In a robot's wrist a bevel pinion runs in a flanged holder, and the holder's depth sets the tooth mesh. Castings vary, so the fitter needs a spacer under the flange: nominally 0.5 mm, selectable from 0.3 to 0.7 mm.

All diameters are about the pinion's axis. The holder's body is 94 mm and passes through the spacer. Its flange is 140 mm and lies in a recess of the same size. Six M6 screws on a 116 mm circle, equally spaced, clamp the stack. In the seat below lies an O-ring in a groove from 94 to 99.2 mm, which the spacer has to cover and press.

The gears are a 1:1 bevel pair with 20° teeth. Those of each gear are thinned by 0.08 mm, which gives the pair 0.16 mm backlash at the nominal spacer. Grease reaches the joint. One per robot, 300 a year plus spare thicknesses.

Thickness is what this part is for, so it is cut from rolled shim stock, which comes in the needed steps and needs no grinding. Stainless 304 does not rust in the box while a set of thicknesses waits to be picked.

On a 1:1 bevel pair, moving the pinion by 0.1 mm changes the backlash by about 2 × tan 20° × sin 45° × 0.1 = 0.05 mm. A choice from 0.3 to 0.7 mm therefore covers about 0.2 mm of backlash.

The ring is 139 mm outside, which leaves 0.5 mm all round in the recess. Its bore is 94.5 mm: it drops over the holder's body and covers all but the innermost 0.25 mm of the O-ring's groove. Six 6.6 mm holes clear the screws. Laser cutting makes every thickness from one outline without a tool.

CAD program (CadQuery, mm):

```python
"""Pinion shim."""

import cadquery as cq

CLEARANCE = {3: 3.4, 4: 4.5, 5: 5.5, 6: 6.6, 8: 9, 10: 11, 12: 13.5, 16: 17.5, 24: 26}
SHIM = 0.5  # under the bevel pinion's holder; picked from 0.3 to 0.7 to set the mesh

HOLDER_D = (94, 140)
HOLDER_BOLTS = (116, 6, 6)  # bolt circle diameter, count, thread size


def shim(bore, outside, bolts):
    diameter, count, m = bolts
    return (
        cq.Workplane("XY")
        .circle(outside / 2 - 0.5)
        .circle(bore / 2 + 0.25)
        .polarArray(diameter / 2, 180 / count, 360, count)
        .circle(CLEARANCE[m] / 2)
        .extrude(SHIM)
    )


result = shim(*HOLDER_D, HOLDER_BOLTS)
```
